Each driven wheel of a small robot vacuum cleaner needs a hub between its axle and its rubber tyre. It carries 4.4 N and turns with up to 0.18 N m.

Along the axle, from the gearbox's middle: a bearing boss of 11.2 mm diameter ends at 15.8 mm. From 16 to 23.5 mm the 4 mm axle has two flats, 3 mm apart, and an M2 thread in its end. The hub has from 12 to 29 mm. The tyre is 56 mm across, 13 mm wide from 14 to 27 mm, with a 46.5 mm bore that stretches on. Hair from the floor must be kept out of the bearing. Two wheels a robot make 100,000 a year.

Torque enters through the flats, so they decide the material. Over 7.2 mm of length, 0.18 N m presses on their edges with about 23 MPa, which ABS bears. It is injection moulded.

The rim is 47 mm at its middle and tapers by 1° both ways. The mould parts there, and the tyre hides the line. The tyre is stretched by 0.5 mm, but friction alone would be an uncertain drive for soft rubber, so six keys, 1 mm high and 7 mm long, enter it. At the peak each carries 0.18 / 0.0235 / 6 = 1.3 N. They also keep the tyre from walking off sideways.

A 2 mm web near the outer end joins rim and centre, stiffened by six ribs, and the screw clamps it to the axle. A ring round the bearing boss overlaps it by 3.3 mm with a gap of about 0.5 mm, so hair winds onto the ring before it reaches the bearing.

CAD program (FreeCAD, mm):

```python
"""Wheel hub."""

import math

import FreeCAD as App
import Part
from FreeCAD import Vector

WALL = 2
DRAFT = 1
RIB_DRAFT = 0.6
SHAFT = 4
WHEEL_W = 14
WHEEL_IN = 13
RIM_D = 47
TYRE_KEYS, TYRE_KEY = 6, (1, 7, 3)  # count; height, length and width
AXLE_FLAT_FROM = 16
AXLE_TO = 23.5
AXLE_FLAT = 0.5
BUSH_BOSS = 11.2
SIDES = (1, -1)


def sin(angle):
    return math.sin(math.radians(angle))


def cos(angle):
    return math.cos(math.radians(angle))


def tan(angle):
    return math.tan(math.radians(angle))


def oblong(length, width, r, x, z, grow=0):
    """A rectangle with rounded corners as a wire at height z, centred on x and grown outward."""
    arcs = []
    for i, j, a in ((1, -1, -90), (1, 1, 0), (-1, 1, 90), (-1, -1, 180)):
        cx, cy = x + i * (length / 2 - r), j * (width / 2 - r)
        arcs.append([Vector(cx + (r + grow) * cos(a + turn), cy + (r + grow) * sin(a + turn), z) for turn in (0, 45, 90)])
    edges = []
    for arc, following in zip(arcs, arcs[1:] + arcs[:1]):
        edges.append(Part.Arc(*arc).toShape())
        edges.append(Part.makeLine(arc[2], following[0]))
    return Part.Wire(edges)


def drafted(length, width, r, x, start, end, draft=DRAFT):
    """The oblong extruded from height start to end, narrowing by the draft as it goes."""
    grow = -abs(end - start) * tan(draft)
    return Part.makeLoft([oblong(length, width, r, x, start), oblong(length, width, r, x, end, grow)], True, True)


def tapered(d, start, end, draft=DRAFT):
    """A post or hole of diameter d at height start, narrowing by the draft toward end."""
    high = abs(end - start)
    return Part.makeCone(d / 2, d / 2 - high * tan(draft), high, Vector(0, 0, start), Vector(0, 0, end - start))


def around(shape, count):
    return [shape.rotated(Vector(0, 0, 0), Vector(0, 0, 1), 360 * k / count) for k in range(count)]


HUB_WEB = AXLE_TO - 0.3
TYRE_MIDDLE = WHEEL_IN + (WHEEL_W + 1) / 2


def tyre_keys():
    """Blocks on the rim that drive the tyre and keep it on."""
    high, length, width = TYRE_KEY
    outer, inner = (drafted(2 * high, length, 0.4, RIM_D / 2, TYRE_MIDDLE, TYRE_MIDDLE + side * width / 2, draft=5) for side in SIDES)
    return around(outer.fuse(inner), TYRE_KEYS)


web, end = HUB_WEB, WHEEL_IN + WHEEL_W

outer, inner = (tapered(RIM_D, TYRE_MIDDLE, edge) for edge in (WHEEL_IN, end))
hub = outer.fuse([inner] + tyre_keys()).removeSplitter()
hub = hub.cut(tapered(RIM_D - 3.6, WHEEL_IN, web))
hub = hub.cut(tapered(RIM_D - 4, end, web + WALL, 3))

rib = drafted(15.6, 1.1, 0.5, 14.5, WHEEL_IN + 3, web, draft=-RIB_DRAFT)
guard = tapered(BUSH_BOSS + 3.6, WHEEL_IN - 0.5, web, -DRAFT)  # hair guard over the bearing
hub = hub.fuse(around(rib, 6) + [guard]).removeSplitter()
hub = hub.cut(tapered(BUSH_BOSS + 1.2, WHEEL_IN - 0.5, web))
hub = hub.fuse(tapered(7.4, AXLE_FLAT_FROM + 0.3, web, -DRAFT)).removeSplitter()

# axle hole with two flats
flat = SHAFT / 2 + 0.03 - AXLE_FLAT
depth = AXLE_TO - AXLE_FLAT_FROM
axle = Part.makeCylinder(SHAFT / 2, depth, Vector(0, 0, AXLE_FLAT_FROM))
axle = axle.common(Part.makeBox(2 * flat, 2 * SHAFT, depth, Vector(-flat, -SHAFT, AXLE_FLAT_FROM)))
hub = hub.cut(axle)
hub = hub.cut(Part.makeCylinder(2.2 / 2, end - AXLE_TO, Vector(0, 0, AXLE_TO)))

result = hub.removeSplitter()
Part.show(result)
```
